A truck's hydraulic tank is a U-shaped shell of 3 mm mild steel, open at both ends and on top. This part closes one end, and the same part closes the other.

- Inside the shell: 434 mm between the upright walls, and 337 mm from the floor's inner face up to the lid's underside.
- The shell's two lower bends have an inside radius of 3 mm.
- The end stands 3 mm inside the shell's edge. The lid lies on its top edge.
- It must hold hydraulic oil up to the lid, about 3 kPa at the bottom, and the surge when the truck brakes.
- Air from -10 to 45 °C.
- 300 a year.

Oil pressure hardly loads this plate. With 3 kPa over the whole face, 3 mm sheet sees roughly 16 MPa across its 337 mm height, which leaves ample room for surge. So the joint decides: S235 of the shell's own thickness heats evenly and takes the same fillet weld all round.

The outline is the shell's inside, 434 × 337 mm, with 3 mm corners at the bottom that follow the bends. Square corners would foul the radius and hold the plate off the floor. The top corners stay square to meet the flat lid.

I leave the plate flat. A flange would need bends and notched corners, and the shell's 3 mm overhang already gives the weld a ledge. The part is cut from sheet in one step, and as it is symmetrical it fits either end.

The part in FreeCAD (millimetres):

```python
"""Tank end."""

import FreeCAD as App
import Part
from FreeCAD import Vector

SKIN = 3
TANK_Y = (440, 880)
TANK_H = 340

y0, y1 = TANK_Y[0] + SKIN, TANK_Y[1] - SKIN
end = Part.makeBox(SKIN, y1 - y0, TANK_H - SKIN, Vector(0, y0, SKIN))

# The two bottom corners are round
corners = [
    e for e in end.Edges
    if abs(e.CenterOfMass.x - SKIN / 2) < 0.01 and abs(e.CenterOfMass.z - SKIN) < 0.01
]
result = end.makeFillet(SKIN, corners)
Part.show(result)
```
